This is the lower body of a small pneumatic gripper and holds its cylinder; 3,000 are needed a year. From the centre of the mounting face, Z up, the plate's M3 screws lie at (7.2, 6.7) and (−7.2, −6.7) mm, and its 2 mm dowels on the other diagonal. At z = 13.2 an upper body sits on top, with M2 threads at x = ±10.2 and 2 mm dowels at (10.2, 6.5) and (−10.2, −6.5). Inside, a piston 4.4 mm high with a seal 15.4 mm across when free, in a groove 1.2 to 3 mm above the piston's underside, travels 4 mm in a 15 mm bore, under a flange 16.1 mm across and 2.55 mm thick whose seal is 16.55 mm across. Air at 2 to 8 bar comes through two M3 fittings, 8 mm across, on the +X end, below a guard at z = 14.2, or through the plate. Two 4 mm sensors pass at x = −14.5, y = ±2.2. Width is limited to 20 mm, and the gripper must be light.

Pressure asks little of the walls: at 8 bar the thinnest ring, 0.9 mm round the flange's 16.2 mm seat, sees 0.8 × 16.2 / 1.8 = 7 MPa. So I mill it from 6061-T6 flat bar, 25.8 × 18 × 13.2 mm, and hard anodise it for the seal's track.

The bore is blind, with a 2.2 mm floor, which saves a second cover and seal. The flange's shelf lies at 2.2 + 4.4 + 4 = 10.6 mm. Cones of 20° open to 15.7 and 16.7 mm, wider than the free seals.

The ports sit at heights 4.1 and 10.1 mm, 7 mm apart sideways, so the fittings clear plate, guard and each other. The lower passage slopes down 16° to enter under the seal's track; the upper enters a relief above the bore. Two M2 feeds in the underside serve the plate, one through the floor and one rising into the upper port. Flutes of 4.3 mm give the sensors 0.15 mm of room.

The part in build123d (millimetres):

```python
"""Base."""

from math import cos, radians, sin, tan
from build123d import *

EDGE_R = 0.5  # rounding of the body's edges
LEAD = 0.3  # lead-in of bores and shafts
SEAL_LEAD = 20  # degrees, where a seal has to pass
M2 = (2, 0.4)
M3 = (3, 0.5)
BASE_L, BASE_W, BASE_H = 25.8, 18, 13.2
BASE_CORNER_R = 1.2
BORE_D = 15
FLOOR_T = 2.2
PISTON_STROKE = 4
PISTON_H = 4.4
SEAT_D = 16.2  # the flange's seat
SEAT_Z = FLOOR_T + PISTON_H + PISTON_STROKE
BORE_LEAD_H, SEAT_LEAD_H = 1, 0.7  # each cone opens wider than the seal that it eases in
MOUTH_H = 0.5  # a relief between the bore's cone and the seat, where the closing air enters
MOUTH_D = BORE_D + 2 * BORE_LEAD_H * tan(radians(SEAL_LEAD))
PORT_Y = 3.5
PORT_OPEN, PORT_CLOSE = (PORT_Y, 4.1), (-PORT_Y, 10.1)  # y and z
PORT_THREAD, PORT_DEPTH = 3.5, 4.3
PASSAGE_D, PASSAGE_DEPTH = 1.2, 6.8  # the closing passage enters above the bore, clear of the piston seal's way in
SLOPED_D, SLOPED_DEPTH = 1, 7.2  # the opening passage falls, and enters under the seal's track
SLOPE, SLOPED_RISE = 16, 0.55  # degrees; its line starts this far above the port's middle
SLOPED_AT = (BASE_L / 2, PORT_OPEN[0], PORT_OPEN[1] + SLOPED_RISE)
SLOPED_WAY = (-cos(radians(SLOPE)), 0, -sin(radians(SLOPE)))
FEED_OPEN, FEED_CLOSE = (-5.3, 1.3), (8.7, -3.7)  # manifold feeds in the underside, tapped M2 for their plugs, each with a flat land for a 2 x 1 O-ring
FEED_THREAD, FEED_DEPTH = 2.8, 3.5
RISER_H = 9.3  # a passage from the closing feed up into the closing port, behind its thread
MOUNT_X, MOUNT_Y = 7.2, 6.7
MOUNT_THREAD, MOUNT_DEPTH = 5, 5.8
MOUNT_THREADS = [(MOUNT_X, MOUNT_Y), (-MOUNT_X, -MOUNT_Y)]
MOUNT_DOWELS = [(MOUNT_X, -MOUNT_Y), (-MOUNT_X, MOUNT_Y)]
JOIN_X, DOWEL_Y = 10.2, 6.5
BODY_SCREWS = [(JOIN_X, 0), (-JOIN_X, 0)]  # on the middle line, clear of the upper body's side walls
DOWELS = [(JOIN_X, DOWEL_Y), (-JOIN_X, -DOWEL_Y)]
M2_CLEAR = 2.2
BODY_CBORE_D, BODY_CBORE_H = 4.1, 2.2
DOWEL_D = 2
DOWEL_SUNK = 3.5
REAM_ROOM = 0.5  # a blind reamed hole is drilled so much deeper
HEAD_L = 25  # the head is the upper body
SENSOR_D, SENSOR_Y = 4, 2.2  # each bears on the head's flat end
SENSOR_X = (HEAD_L + SENSOR_D) / 2
FLUTE_D = SENSOR_D + 0.3  # the base stays clear of the sensors
UP = (Align.CENTER, Align.CENTER, Align.MIN)


def face_plane(origin, outward):
    """A plane on an outer face, for the holes that are drilled into it."""
    return Plane(origin=origin, z_dir=outward)


def drilled(d, depth, point=140, mouth=0.0, thread=None):
    """The room of a blind hole below z = 0: drill point, broken mouth and, with thread = (major diameter, depth), its tapped part."""
    top = thread[0] / 2 if thread else d / 2
    side = [(top + mouth, 0), (top, -mouth)] if mouth else [(top, 0)]
    if thread:
        side += [(top, -thread[1]), (d / 2, -thread[1])]
    with BuildPart(mode=Mode.PRIVATE) as hole:
        with BuildSketch(Plane.XZ):
            Polygon((0, 0), *side, (d / 2, -depth), (0, -depth - d / 2 / tan(radians(point / 2))), align=None)
        revolve(axis=Axis.Z)
    return hole.part


def tapped(thread, length, depth):
    """A blind tapped hole below z = 0."""
    return drilled(thread[0] - thread[1], depth, thread=(thread[0], length))


port, mount, feed = tapped(M3, PORT_THREAD, PORT_DEPTH), tapped(M3, MOUNT_THREAD, MOUNT_DEPTH), tapped(M2, FEED_THREAD, FEED_DEPTH)
dowel_hole = drilled(DOWEL_D, DOWEL_SUNK + REAM_ROOM, mouth=LEAD)
with BuildPart() as base:
    with BuildSketch():
        RectangleRounded(BASE_L, BASE_W, BASE_CORNER_R)
    extrude(amount=BASE_H)
    fillet(base.edges().filter_by(Plane.XY), EDGE_R)
    # Blind bore and the flange's seat
    with BuildSketch(Plane.XZ):
        bore, mouth, seat, slope = BORE_D / 2, MOUTH_D / 2, SEAT_D / 2, tan(radians(SEAL_LEAD))
        Polygon((0, FLOOR_T), (bore, FLOOR_T), (bore, SEAT_Z - MOUTH_H - BORE_LEAD_H), (mouth, SEAT_Z - MOUTH_H), (mouth, SEAT_Z), (seat, SEAT_Z),
                (seat, BASE_H - SEAT_LEAD_H), (seat + SEAT_LEAD_H * slope, BASE_H), (0, BASE_H), align=None)
    revolve(axis=Axis.Z, mode=Mode.SUBTRACT)
    # Side ports: the lower opens the jaws, the upper shuts them
    with Locations(*[face_plane((BASE_L / 2, *p), (1, 0, 0)) for p in (PORT_OPEN, PORT_CLOSE)]):
        add(port, mode=Mode.SUBTRACT)
    with Locations(face_plane((BASE_L / 2, *PORT_CLOSE), (1, 0, 0))):
        Hole(PASSAGE_D / 2, PASSAGE_DEPTH)
    with Locations(face_plane(SLOPED_AT, -Vector(SLOPED_WAY))):
        Hole(SLOPED_D / 2, SLOPED_DEPTH)
    # Manifold feeds
    with Locations(face_plane((*FEED_OPEN, 0), (0, 0, -1))):
        Hole(M2[0] / 2, FLOOR_T)
    with Locations(face_plane((*FEED_CLOSE, 0), (0, 0, -1))):
        add(feed, mode=Mode.SUBTRACT)
        add(drilled(PASSAGE_D, RISER_H), mode=Mode.SUBTRACT)
    # Mounting face
    with Locations(*[face_plane((*p, 0), (0, 0, -1)) for p in MOUNT_THREADS]):
        add(mount, mode=Mode.SUBTRACT)
    with Locations(*[face_plane((*p, 0), (0, 0, -1)) for p in MOUNT_DOWELS]):
        add(dowel_hole, mode=Mode.SUBTRACT)
    # Screws and dowels to the head
    with Locations(*[face_plane((*p, 0), (0, 0, -1)) for p in BODY_SCREWS]):
        CounterBoreHole(M2_CLEAR / 2, BODY_CBORE_D / 2, BODY_CBORE_H)
    with Locations(*[(*p, BASE_H) for p in DOWELS]):
        add(dowel_hole, mode=Mode.SUBTRACT)
    # Flutes that let the sensors pass
    with Locations(*[(-SENSOR_X, s * SENSOR_Y, 0) for s in (1, -1)]):
        Cylinder(FLUTE_D / 2, BASE_H, align=UP, mode=Mode.SUBTRACT)

result = base.part
```
